When a scrubber works along a wall, the ends of its squeegee must roll past skirting and shelf legs without catching or marking them. One roller stands on top of the beam at each end, its upright axis 452 mm from the machine's middle. The furthest hard corner of the beam lies 485 mm from the middle, almost level with that axis. The roller turns on a fixed shoulder screw, 10 mm in diameter with a 25 mm shoulder. A wall pushes it inward with about 150 N before the squeegee swings aside. It gets wet and gritty, and nobody will grease it. We fit 400 a year.

To touch first, the roller needs a radius of more than 33 mm. I make it 90 mm in diameter, so it stands 12 mm proud of the beam's corner and still protects it when the beam meets a wall at a slight angle.

Acetal slides on the steel shoulder without grease, takes up hardly any water and won't scratch paint. At 150 N the bore carries only 150 / (10 × 24.6) = 0.6 MPa, so a separate bush would add parts and gain nothing.

The bore is 10.2 mm, loose enough to keep turning with some grit in it. The height of 24.6 mm leaves 0.4 mm of end play on the 25 mm shoulder, so tightening the screw can't clamp the roller.

Both rims have 3 mm chamfers, which ride over small ledges. The piece is turned from bar, and at this number a mould would not pay.

CAD program (CadQuery, mm):

```python
"""End roller."""

import cadquery as cq

ROLLER_D = 90
ROLLER_H = 24.6
ROLLER_BORE = 10.2


def roller_profile():
    return [(ROLLER_D / 2 - 3, 0), (ROLLER_D / 2, 3), (ROLLER_D / 2, ROLLER_H - 3), (ROLLER_D / 2 - 3, ROLLER_H)]


def make_end_roller():
    return (
        cq.Workplane("XZ")
        .polyline([(ROLLER_BORE / 2, 0), *roller_profile(), (ROLLER_BORE / 2, ROLLER_H)])
        .close()
        .revolve(360, (0, 0, 0), (0, 1, 0))
    )


result = make_end_roller()
```
